Floor plate of an indoor robot. Coordinates in mm from the floor under the axle's middle, nose −y; underside at z 73.

- Pillars, M4: (±38, −116/−8).
- Drives, M3: (±67/±79, ±13); 3 mm dowels (±73, ±15.5), square within 0.1°; 23 x 13 grommets (±17, −6).
- Batteries, 178 x 69.5 together, pass through at y 56.
- Clinch nuts, 4.2 holes: strap (±30, 10.5/101.5), tub (±80, −38/101), radio (±78, −86/−76), caster (±20.5, 138/158).
- Controller standoffs, 4.2: (−54/12/70, −23), (70, −97), (−50, −96), (0, −66).
- Switch slot 7 x 13 (−68, 113), M3 at ±14 along y; fuse 12.4 (−46, 104); charge socket 8.4 (−55, 123); trimmer access 6 (71.5, −63).
- Tyres: inner faces x ±102, top z 100; keep leads off them.
- Shell inside: radius 118.6 about (0, −32), 112.6 about (0, 55). Sonars at 15° and 41° off the nose, reaching in to radius 108.5 at the plate's height, and one on each side at y −67, reaching in to x ±94.
- Loads: 100 N up at y 169; 200 N nose bump.
- 100 yearly.

So many holes in one plane suit a laser-cut plate, here 2.66 mm 5052 aluminium with two folded lips.

The batteries need a 179.5 x 71.5 opening, which nearly cuts the plate in two. The 15 mm lips bridge it. They work hardest at y 56, where their higher front part ends: without help from the battery strap, 100 N x 113 mm = 11.3 N m acts on two lip sections of about 130 mm³ each: 43 MPa, against a yield near 193. Beside the tyres the lips rise to z 105 and guard the leads, 3 mm from the rubber.

Only 3.9 mm of flat remains between the opening and each bend. The laser therefore leaves the ends short, so that the plate is supported while it is folded, and a mill finishes them afterwards. The same set-up cuts the dowel holes. Each drive gets one round hole and one slot 1 mm longer than wide, which takes up pitch error.

Two 10 mm tongues between the sonars end about 1 mm short of the shell and take a bump.

The part in build123d (millimetres):

```python
"""Chassis."""

from build123d import *

HEAVY = 2.66
CHASSIS_T = HEAVY
CORNER_R = 2
M3_CLEAR = 3.4
M4_CLEAR = 4.5
M3_CLINCH = 4.2  # hole for a self-clinching nut or standoff
SIDES = (1, -1)
MOTOR_PLUG_X = 17
BRACKET_HOLES = [(x, y) for x in (67, 79) for y in (-13, 13)]
BRACKET_DOWELS = [(73, s * 15.5) for s in SIDES]  # they keep each axle square within 0.1 degree
DOWEL_D = 3
DOWEL_PLAY = 0.03
DOWEL_LEAD = 0.3
DOWEL_SLOT = 1  # each drive's front dowel stands in a slot, which is so much longer than wide and takes up the scatter of the pitch
SWIVEL_Y = 148
CASTER_PITCH = (41, 20)
TAIL_Y = 55
NOSE_Y = -32
DECK_X, DECK_ROWS = 38, (-116, -46, -8, 61)
NOSE_ROW, SPARE_ROW, MID_ROW, REAR_ROW = DECK_ROWS
TRIMMER_D = 6
VOLUME_AT = (71.5, -63)  # under the controller, set from below beside the radio
NOSE_HEADINGS = (15, 41)
CHASSIS_Z, CHASSIS_X, CHASSIS_LIP = 73, 99, 15
CHASSIS_TAIL_R, CHASSIS_NOSE_R, CHASSIS_NOSE_X, CHASSIS_WAIST = 110.5, 106, 88, -40
STRUT_W, STRUT_R = 10, 117.5  # two tongues between the sonars end 1 short of the shell, and take a bump into the chassis
LIP_SPAN, GUARD_END, GUARD_Z = (-34, 103), 56, 105  # beside the tyre the lip rises as a guard for the leads
TUB_FRONT = -30
TUB_REAR = 93
TUB_SCREW_X = 80
TUB_SCREW_OUT = 8
BATTERY_Y = 56
WELL, WELL_R = (179.5, 71.5), 3  # opening that locates the batteries; its ends are milled after the lips are folded
STRAP_PITCH = (60, 91)
GROMMET_Y = -6
GROMMET_HOLE = (23, 13)
RADIO_Y = -81
RADIO_SCREW_X = 78
RADIO_PITCH = 10
SWITCH_AT = (-68, 113)
SWITCH_SLOT = (7, 13)
SWITCH_PITCH = 28
FUSE_AT, JACK_AT = (-46, 104), (-55, 123)  # a charge plug of 10 stays 2 outside the caster's sweep
FUSE_HOLE = 12.4
JACK_HOLE = 8.4
RANGER_POSTS = [(-50, -96), (0, -66)]
BOARD_SCREWS = [(-54, -23), (12, -23), (70, -23), (70, -97)]
UP = (0, 0, 1)
ON = (Align.CENTER, Align.CENTER, Align.MIN)


def grid(centre, pitch):
    return [(centre[0] + i * pitch[0] / 2, centre[1] + j * pitch[1] / 2) for i in SIDES for j in SIDES]


def at(x, y, z, way=UP):
    """A place whose z points along way."""
    return Plane((x, y, z), x_dir=(0, way[0], 0) if abs(way[0]) > 0.9 else (1, 0, 0), z_dir=way).location


PILLARS = [(s * DECK_X, y) for y in (NOSE_ROW, MID_ROW) for s in SIDES]
BRACKET_SCREWS = [(s * x, y) for s in SIDES for x, y in BRACKET_HOLES]
REAR_DOWELS, FRONT_DOWELS = ([(s * x, y) for s in SIDES] for x, y in BRACKET_DOWELS)
TUB_SCREWS = [(s * TUB_SCREW_X, y) for s in SIDES for y in (TUB_FRONT - TUB_SCREW_OUT, TUB_REAR + TUB_SCREW_OUT)]
RADIO_SCREWS = grid((0, RADIO_Y), (2 * RADIO_SCREW_X, RADIO_PITCH))
CASTER_SCREWS = grid((0, SWIVEL_Y), CASTER_PITCH)
CHASSIS_NUTS = TUB_SCREWS + RADIO_SCREWS + CASTER_SCREWS
STRAP_SCREWS = grid((0, BATTERY_Y), STRAP_PITCH)
SWITCH_SCREWS = [(SWITCH_AT[0], SWITCH_AT[1] + s * SWITCH_PITCH / 2) for s in SIDES]
GROMMETS = [(s * MOTOR_PLUG_X, GROMMET_Y) for s in SIDES]


def strip(t, *points):
    """The section of a sheet that is bent at right angles; the points run along its left face."""
    left = [Vector(p) for p in points]
    ways = [(b - a).normalized() for a, b in zip(left, left[1:])]
    across = [Vector(w.Y, -w.X) * t for w in ways]
    right = [p + shift for p, shift in zip(left, [across[0], *(a + b for a, b in zip(across, across[1:])), across[-1]])]
    with BuildSketch() as section:
        with BuildLine():
            Polyline(*left, *right[::-1], close=True)
        make_face()
        for k in range(1, len(left) - 1):
            inside, outside = (left[k], right[k]) if ways[k - 1].cross(ways[k]).Z > 0 else (right[k], left[k])
            fillet(section.vertices().sort_by_distance(inside)[0], t)
            fillet(section.vertices().sort_by_distance(outside)[0], 2 * t)
    return section.sketch


def corners(part, t):
    """The sharp corners of a sheet's outline, but for those at a bend."""
    def sharp(edge):
        faces = [f for f in part.faces() if any(v in f.vertices() for v in edge.vertices())]
        return len(faces) == 4 and all(f.geom_type == GeomType.PLANE for f in faces)
    return part.edges().filter_by(GeomType.LINE).filter_by(lambda e: abs(e.length - t) < 1e-4).filter_by(sharp)


def dowel_hole(d, t):
    """A reamed hole through a sheet from z = 0 up, with a lead-in there, for cutting."""
    with BuildPart() as hole:
        Cylinder(d / 2, t, align=ON)
        Cone(d / 2 + DOWEL_LEAD, d / 2, DOWEL_LEAD, align=ON)
    return hole.part


def dowel_slot(d, t):
    """A milled slot along y through a sheet from z = 0 up, with a lead-in there, for cutting."""
    with BuildPart() as slot:
        with BuildSketch():
            SlotCenterToCenter(DOWEL_SLOT, d, rotation=90)
        extrude(amount=t)
        with BuildSketch():
            SlotCenterToCenter(DOWEL_SLOT, d + 2 * DOWEL_LEAD, rotation=90)
        extrude(amount=DOWEL_LEAD, taper=45)
    return slot.part


flat = CHASSIS_X - 2 * CHASSIS_T
with BuildPart() as chassis:
    with BuildSketch(Plane.XY.offset(CHASSIS_Z)):
        for y, radius, half, way in ((TAIL_Y, CHASSIS_TAIL_R, flat, Align.MIN), (NOSE_Y, CHASSIS_NOSE_R, CHASSIS_NOSE_X, Align.MAX)):
            add(Pos(0, y) * (Face(Wire.make_circle(radius)) & Rectangle(2 * half, radius, align=(Align.CENTER, way), mode=Mode.PRIVATE)))
        with Locations((0, CHASSIS_WAIST)):
            Rectangle(2 * flat, TAIL_Y - CHASSIS_WAIST, align=(Align.CENTER, Align.MIN))
        with Locations(*[Location((0, NOSE_Y), s * sum(NOSE_HEADINGS) / 2) for s in SIDES]):
            Rectangle(STRUT_W, STRUT_R, align=(Align.CENTER, Align.MAX))
    extrude(amount=CHASSIS_T)
    for top, end in ((CHASSIS_Z + CHASSIS_LIP, LIP_SPAN[1]), (GUARD_Z, GUARD_END)):
        lips = strip(CHASSIS_T, (CHASSIS_X, top), (CHASSIS_X, CHASSIS_Z), (-CHASSIS_X, CHASSIS_Z), (-CHASSIS_X, top))
        extrude(Plane.XZ.offset(-LIP_SPAN[0]) * lips, end - LIP_SPAN[0], dir=(0, 1, 0))
    fillet(corners(chassis.part, CHASSIS_T), CORNER_R)
    with BuildSketch(Plane.XY.offset(CHASSIS_Z)):
        with Locations((0, BATTERY_Y)):
            RectangleRounded(*WELL, WELL_R)
        with Locations(SWITCH_AT):
            RectangleRounded(*SWITCH_SLOT, 1)
        with Locations(*GROMMETS):
            SlotOverall(*GROMMET_HOLE)
        for d, points in ((M3_CLEAR, BRACKET_SCREWS + SWITCH_SCREWS), (M4_CLEAR, PILLARS), (FUSE_HOLE, [FUSE_AT]), (JACK_HOLE, [JACK_AT]),
                          (TRIMMER_D, [VOLUME_AT]), (M3_CLINCH, CHASSIS_NUTS + STRAP_SCREWS + RANGER_POSTS + BOARD_SCREWS)):
            with Locations(*points):
                Circle(d / 2)
    extrude(amount=CHASSIS_T, mode=Mode.SUBTRACT)
    with Locations(*[at(x, y, CHASSIS_Z) for x, y in REAR_DOWELS]):
        add(dowel_hole(DOWEL_D + DOWEL_PLAY, CHASSIS_T), mode=Mode.SUBTRACT)
    with Locations(*[at(x, y, CHASSIS_Z) for x, y in FRONT_DOWELS]):
        add(dowel_slot(DOWEL_D + DOWEL_PLAY, CHASSIS_T), mode=Mode.SUBTRACT)

result = chassis.part
```
